- The moving half of a prosthetic work hook. Bands shut it, a cable opens it by 50 degrees. Lengths count from the pivot's centre, x toward the tips.
- Pivot: a bearing ring 14.04 mm outside and 10 mm long, in a fork 11 mm wide whose back wall is at x -10. This finger must stop against that wall when open.
- Fixed finger: flat gripping face from x 88 to 105, 2.5 mm from the x axis on the side away from the thumb, canted 30 degrees about the x direction, its tip hooked over by 53 mm.
- Three rubber bands, one over the other, 16 mm wide and 4.5 mm thick together, lie round both fingers from x 15 to 31. They pull 137 N shut and about 245 N open, and must not creep forward.
- Cable: a 10 mm cup with a 3.5 mm soft shank, 49 mm from the pivot at 61 degrees to x, seated 4.5 mm above the middle plane; 95 N.
- 100 N sideways at the tip.
- It must also carry a pail by its bail and steady a nail or chisel.
- Farm dirt, rain, sweat. 200 a year.

The finger bends in every direction and carries a thumb, a horn and a tab. Milled from bar it would be mostly chips, so it is investment cast in 420. It is then hardened so that the gripping teeth last.

The blade thins to about 8 mm diameter ahead of the bands. At x 46 the sideways load gives 100 × 54 / 50 = 108 MPa, far below the hardened steel's yield.

The eye is 16.6 mm outside and 10 mm wide, so it clears each fork cheek by 0.5 mm. It is bored 14 mm, and the ring is a press fit. A heel on the eye meets the fork's back wall at 50 degrees.

The root under the bands is round-backed at 7.5 mm radius, so it doesn't cut them. A collar of 11 mm radius stands 3.5 mm above the root and stops the two inner ones creeping forward. The outer one lies 3 to 4.5 mm up and mostly clears the collar; it is held by its grip on the band below, and the opening fingers push it toward the pivot, not forward.

The thumb has a flat seat for the cup and a countersunk hole, in which the soft shank is riveted over. The gripping face has 0.5 mm serrations every 2 mm. The horn holds the bail, and a 3.4 mm flat tab beside it steadies a nail.

The model, in CadQuery:

```python
"""Moving finger. Here x counts from 13.5 mm behind the pivot's centre: take off 13.5 to get the brief's x."""

import math
import cadquery as cq

CANT = 30
OPENING = 50
PIVOT_X = 13.5
FORK_FROM = 3.5
EYE_D, EYE_W = 16.6, 10
STOP_W, STOP_FROM, STOP_TO = 4.6, 3, 7  # heel that stops the open finger
ROOT_R, ROOT_Y, ROOT_GAP = 7.5, (-8, 7), 1.2
BAND_X = 28.5
BAND_W = 16
COLLAR_R, COLLAR_T = 11, 3
GRIP_X, GRIP_Y = 90, -2.5
MOVING_ROWS = [
    (46, 7, -4, 6.6), (48.5, 7.1, -4.1, 5.2), (53, 7.7, -4.5, 4.2), (60, 8, -5, 4), (70, 7, -5.5, 3.8), (81, 4.5, -5, 3.6), (92, 2, -3.5, 3.6),
    (101, 1, -1, 3.7), (107.5, 0.5, -0.5, 3.8), (112, 0.2, -4, 3.9)]
TIP_ROWS = [(114, 2.4, -11, 4.1), (114.5, 2.2, -21, 4.2), (114.5, 2, -32, 4.2), (112.5, 1.8, -42.5, 3.9), (109, 1.5, -49, 3.2),
            (105, 1.1, -52, 2.3), (102, 0.7, -53, 1.2)]  # y from the gripping face
SERRATIONS, SERRATION_PITCH, SERRATION_DEPTH, SERRATION_FROM = 17, 2, 0.5, -9
HORN_X, HORN_Z, HORN_L, HORN_D = 116, -1, 27, 6.6
TAB_END, TAB_W, TAB_T = 133, 12, 3.4
THUMB_ANGLE = 61
THUMB_ROWS = [(5, 0, 4.4), (15, 1, 4.3), (27, 3.7, 3.8), (39, 6.5, 3.7), (49, 8.3, 3.9), (56, 9.3, 3.8)]  # radius from the pivot, z, own radius
THUMB_R, THUMB_SEAT_Z, THUMB_TOP_Z = 49, 4.5, 11.8
THUMB_BOSS_D, THUMB_BOSS_H = 8.4, 4.3  # under the thumb
POST_D, POST_SHANK_D, POST_HEAD_D = 10, 3.5, 5
RACE_D = 14


def polar(radius, degrees):
    angle = math.radians(degrees)
    return radius * math.cos(angle), radius * math.sin(angle)


def loop(points):
    return cq.Wire.assembleEdges([cq.Edge.makeSpline(points, periodic=True, parameters=list(range(len(points) + 1)))])


def rod(rows):
    """A round bar of changing radius through rows of x, y, z, radius."""
    points = [cq.Vector(*row[:3]) for row in rows]
    along = [0.0]
    for here, on in zip(points, points[1:]):
        along.append(along[-1] + (on - here).Length)
    path = cq.Edge.makeSpline(points, parameters=along)
    ways = [path.tangentAt(u, mode="parameter") for u in along]
    across = cq.Vector(0, 1, 0) if abs(ways[0].y) < 0.7 else cq.Vector(1, 0, 0)
    rings = []
    for point, way, row in zip(points, ways, rows):
        plane = cq.Plane(origin=point, xDir=across - way * across.dot(way), normal=way)
        rings.append(loop([plane.toWorldCoords((*polar(row[3], 30 * k), 0)) for k in range(12)]))
    return cq.Workplane(obj=cq.Solid.makeLoft(rings))


def rounded(outline, corners):
    """A closed outline through corners of x, y, radius."""
    points = [cq.Vector(*c[:2]) for c in corners]
    for k, (*_, radius) in enumerate(corners):
        here = points[k]
        back, on = (points[k - 1] - here).normalized(), (points[(k + 1) % len(points)] - here).normalized()
        half = back.getAngle(on) / 2
        start, end = [here + way * (radius / math.tan(half)) for way in (back, on)]
        outline = outline.lineTo(start.x, start.y) if k else outline.moveTo(start.x, start.y)
        if radius:
            crown = here + (back + on).normalized() * (radius * (1 / math.sin(half) - 1))
            outline = outline.threePointArc((crown.x, crown.y), (end.x, end.y))
    return outline.close()


POST_X, POST_Y = polar(THUMB_R, THUMB_ANGLE)
POST_AT = (PIVOT_X + POST_X, POST_Y, 0)
SPLIT_Y = sum(ROOT_Y) / 2
COLLAR_X = BAND_X + BAND_W + 0.2


def finger():
    """A finger from collar to tip, with its flat, serrated gripping face."""
    # the horn takes a pail's bail, the tab holds a nail or chisel
    horn_r = HORN_D / 2
    horn_end = HORN_L - horn_r
    horn = (
        cq.Workplane("YZ", origin=(HORN_X, 0, HORN_Z))
        .moveTo(0, 0)
        .lineTo(0, horn_r + 0.4)
        .lineTo(horn_end, horn_r)
        .threePointArc((horn_end + horn_r * math.sqrt(0.5), horn_r * math.sqrt(0.5)), (HORN_L, 0))
        .close()
        .revolve(360, (0, 0, 0), (1, 0, 0))
    )
    tab = rounded(
        cq.Workplane("XY", origin=(0, 0, HORN_Z)),
        [(HORN_X - 3, 0.1, 0), (TAB_END, 1, 3), (TAB_END, 1 + TAB_W, 4), (HORN_X + 5.5, 1 + TAB_W, 3),
         (HORN_X + 1, HORN_L - 5, 0), (HORN_X - 1, HORN_L - 5, 0)],
    ).extrude(TAB_T / 2, both=True)

    face_y = GRIP_Y + 0.01
    beyond_face = cq.Workplane("XY").box(50, 10, 70, centered=False).translate((GRIP_X, face_y - 10, 12 - 70))
    serrations = (
        cq.Workplane("YZ", origin=(TIP_ROWS[0][0], 0, 0))
        .pushPoints([(face_y, SERRATION_FROM - k * SERRATION_PITCH) for k in range(SERRATIONS)])
        .polygon(4, 2 * SERRATION_DEPTH)
        .extrude(10, both=True)
    )
    rows = MOVING_ROWS + [(x, GRIP_Y + y, z, r) for x, y, z, r in TIP_ROWS]
    return (
        rod(rows)
        .union(horn)
        .union(tab)
        .cut(beyond_face)
        .cut(serrations)
        .rotate((0, 0, 0), (1, 0, 0), CANT)
    )


def finger_root(start):
    """The round-backed root that the bands pull on, and the collar that keeps them there."""

    def section(x, radius):
        inner, outer = SPLIT_Y + ROOT_GAP / 2, ROOT_Y[1] + radius
        return rounded(
            cq.Workplane("YZ", origin=(x, 0, 0)),
            [(inner, -radius, 2), (outer, -radius, radius - 0.1), (outer, radius, radius - 0.1), (inner, radius, 2)],
        )

    collar = section(COLLAR_X, COLLAR_R).extrude(COLLAR_T).faces("|X").edges().fillet(1.3)
    return collar.union(section(start, ROOT_R).extrude(COLLAR_X + 1.5 - start))


def thumb_rows():
    rows = []
    for r, z, radius in THUMB_ROWS:
        x, y = polar(r, THUMB_ANGLE)
        rows.append((PIVOT_X + x, y, z, radius))
    return rows


def moving_finger_blank():
    """The moving finger before its eye and the thumb's seat are bored."""
    thumb = thumb_rows()
    stop_x = FORK_FROM - PIVOT_X
    eye = cq.Workplane("XY", origin=(PIVOT_X, 0, 0)).circle(EYE_D / 2).extrude(EYE_W / 2, both=True)
    web = (
        cq.Workplane("XY")
        .polyline([(PIVOT_X, SPLIT_Y + 1), (BAND_X + 2, SPLIT_Y + 1), (BAND_X + 2, ROOT_Y[1] + 4), (PIVOT_X + 4, ROOT_Y[1] + 1)])
        .close()
        .extrude(EYE_W / 2, both=True)
    )
    stop = (
        cq.Workplane("XY", origin=(PIVOT_X, 0, 0))
        .transformed(rotate=(0, 0, -OPENING))
        .polyline([(0, 0), (-3, STOP_TO + 4), (stop_x, STOP_TO), (stop_x, STOP_FROM), (stop_x + 2.5, 0)])
        .close()
        .extrude(STOP_W / 2, both=True)
    )
    thumb_end = cq.Workplane("XY", origin=thumb[-1][:3]).sphere(thumb[-1][3] + 0.1)
    boss = (
        cq.Workplane("XY", origin=(POST_AT[0], POST_AT[1], THUMB_SEAT_Z))
        .circle(THUMB_BOSS_D / 2)
        .extrude(THUMB_BOSS_H)
    )
    return (
        eye.union(web)
        .union(stop)
        .union(rod(thumb))
        .union(thumb_end)
        .union(boss)
        .union(finger_root(BAND_X + 0.5))
        .union(finger())
    )


POST_CSK = (POST_HEAD_D - POST_SHANK_D) / 2
POST_PROFILE = [(POST_SHANK_D / 2, THUMB_SEAT_Z), (POST_SHANK_D / 2, THUMB_TOP_Z - POST_CSK), (POST_HEAD_D / 2, THUMB_TOP_Z)]

blank = moving_finger_blank()
seat = (
    cq.Workplane("XZ", origin=POST_AT)
    .polyline([(0, 0), (POST_D / 2 + 1, 0), (POST_D / 2 + 1, THUMB_SEAT_Z), *POST_PROFILE,
               (POST_HEAD_D / 2 + 2, THUMB_TOP_Z + 2), (0, THUMB_TOP_Z + 2)])
    .close()
    .revolve(360, (0, 0, 0), (0, 1, 0))
)
race = cq.Workplane("XY", origin=(PIVOT_X, 0, 0)).circle(RACE_D / 2).extrude(2 * EYE_W, both=True)

result = blank.cut(race).cut(seat)
```
